The stator of a servo motor is a 72 mm stack of these sheets. They carry the magnetic flux at up to 200 Hz.

- Rotor: eight poles, 75.6 outside, running gap 0.7. The field, averaged over 30°, reaches 0.83 T.
- Twelve coils, one on each tooth: 22 turns, 1.36 over the enamel, over insulation 0.95 thick. A winding needle needs a 3 mm lane between finished coils.
- The slot openings must be 5.2 wide, to which the magnets' width is matched for low detent torque.
- Housing: aluminium, bore 120 H7. The stack must hold 21.6 N m in it at 100 °C by its fit alone.
- A guide pin 2.5 across reaches in to radius 58.5, 22° from a tooth's centreline.
- The rotor's sheets, 68 across, should come from the same strip.
- 2,880,000 sheets a year.

At nearly three million a year this is a progressive-die stamping. The bore is 77 mm, so the rotor's sheet is blanked from the same strip before the stator's slots and outline are finished.

I use 0.5 mm M400-50A. Sheet of 0.35 mm would lose less at 200 Hz but needs 206 pieces a stack instead of 144.

Over one tooth pitch, 20.2 mm at the bore, 0.83 T gathers into a 10.5 mm tooth at about 1.6 T. The yoke carries up to 0.58 of a tooth's flux and is 5.5 mm deep at the slots' deepest point, so it reaches about 1.75 T. The tooth tips are about 2 mm thick and hold the coils' insulation.

The outside is 120.2 mm. Aluminium gains 0.11 mm on the steel at 100 °C, and after the bore's tolerance 0.055 mm of grip is left. A 2.6 mm notch in the rim runs along the guide pin with 0.05 mm a side. It narrows the yoke to about 4.6 mm and saturates it there, which I accept over so short a length.

The model, in build123d:

```python
"""Stator lamination."""

from math import atan2, cos, degrees, hypot, radians, sin, tan
from build123d import *

STATOR_SEAT = 120
SLOTS = 12
SHEET = 0.5
STATOR_FIT = 0.2  # the H7 seat outgrows the stack by 0.11 at 100 C, which leaves 0.055 at least; cold, the housing bears about 100 MPa
STATOR_D, STATOR_BORE = STATOR_SEAT + STATOR_FIT, 77
TOOTH_W, SLOT_MOUTH, TIP_BACK, SLOT_BOTTOM, SLOT_BOTTOM_HALF = 10.5, 5.2, 40.1, 53.2, 12.2  # the insulators overhang the tips: 2.5 of creepage
FIRST_TOOTH = 22  # degrees between the notch and the centreline of the tooth on +y
DOG_D = 2.5
NOTCH_W, NOTCH_DEPTH = DOG_D + 0.1, 1.5  # in the rim: it runs along the guide pin as the stack goes in


def polar(r, angle):
    return r * cos(radians(angle)), r * sin(radians(angle))


def turned_by(point, angle):
    return polar(hypot(*point), degrees(atan2(point[1], point[0])) + angle)


def outline(corners, plane=Plane.XY):
    """A closed outline through (x, y) or (x, y, corner radius)."""
    with BuildSketch(plane) as sketch:
        with BuildLine():
            Polyline(*[c[:2] for c in corners], close=True)
        make_face()
        for x, y, r in (c for c in corners if len(c) > 2):
            fillet(sketch.vertices().sort_by_distance((x, y, 0))[0], r)
    return sketch.sketch


def slot_corners():
    """The slot between the tooth on +y and the next one toward +x."""
    half, r = 180 / SLOTS, STATOR_BORE / 2
    mouth = lambda y: (y * tan(radians(half)) - SLOT_MOUTH / 2 / cos(radians(half)), y)
    side = [mouth(r - 3), (*mouth(TIP_BACK), 0.4), (TOOTH_W / 2, TIP_BACK, 0.3), (TOOTH_W / 2, SLOT_BOTTOM, 0.3), (SLOT_BOTTOM_HALF, SLOT_BOTTOM, 2)]
    return side + [(*turned_by((-x, y), -2 * half), *r) for x, y, *r in side[::-1]]


def notch_corners():
    """The notch for the guide pin, turned from the tooth on +y toward +x."""
    floor, half = STATOR_SEAT / 2 - NOTCH_DEPTH, NOTCH_W / 2
    return [(*turned_by((x, y), -FIRST_TOOTH), *r) for x, y, *r in ((half, floor + 3), (half, floor, 0.3), (-half, floor, 0.3), (-half, floor + 3))]


with BuildPart() as part:
    with BuildSketch():
        Circle(STATOR_D / 2)
        Circle(STATOR_BORE / 2, mode=Mode.SUBTRACT)
        slot = outline(slot_corners())
        with PolarLocations(0, SLOTS):
            add(slot, mode=Mode.SUBTRACT)
        add(outline(notch_corners()), mode=Mode.SUBTRACT)
    extrude(amount=SHEET)

result = part.part
```
